A filament feeder has an aluminium lever that swings by 5° whenever filament is loaded. It needs a pivot that stays free however hard its screw is tightened.

- The lever is 11.8 mm thick, with a 5.0 mm hole through it.
- An M3 cap screw, head 5.5 mm, runs through the pivot and a 3.4 mm hole in a flat aluminium base into a motor's thread. It is tightened fully, since it also helps to hold the motor.
- The lever must not lift off the base, nor bind on it.
- Side load from spring and idler: √(61² + 34²) = 70 N, standing all the time.
- No oil: it would reach the filament.
- The lever must come off with one hex key.
- 500 pivots a year.

If the screw clamps a sleeve slightly longer than the lever is thick, the lever stays free at any tightness. The bush is therefore 12.2 mm long under its head, 0.4 mm more than the lever.

Its outside is 4.96 mm, for 0.04 mm of play in the 5 mm hole. The bore is 3.1 mm and centres the screw closely. That leaves a wall of 0.93 mm; the chamfered end, 4.36 mm across, stands round the base's 3.4 mm hole, so 5.9 mm² carries the screw's clamping force.

A head of 7.94 mm, 2 mm thick, keeps the lever down and gives the screw's 5.5 mm head a full seat.

Brass C360 runs dry against aluminium, and the pressure is low: 70 / (5 × 11.8) = 1.2 MPa. The bush is turned, drilled and parted off from bar, with a 0.3 mm chamfer to lead it into the lever. The head is faced in a second set-up.

The model, in CadQuery:

```python
"""Pivot bush."""

import cadquery as cq

LEAD_IN = 0.3
BUSH_D, BUSH_L, BUSH_HEAD = 5, 12.2, (7.94, 2)

BUSH_PLAY, BUSH_BORE = 0.04, 3.1

r, (head_d, head_t) = (BUSH_D - BUSH_PLAY) / 2, BUSH_HEAD

result = (
    cq.Workplane("XY")
    .circle(r)
    .extrude(BUSH_L)
    .faces("<Z")
    .chamfer(LEAD_IN)
    .union(cq.Workplane("XY", origin=(0, 0, BUSH_L)).circle(head_d / 2).extrude(head_t))
    .cut(cq.Workplane("XY").circle(BUSH_BORE / 2).extrude(BUSH_L + head_t))
)
```
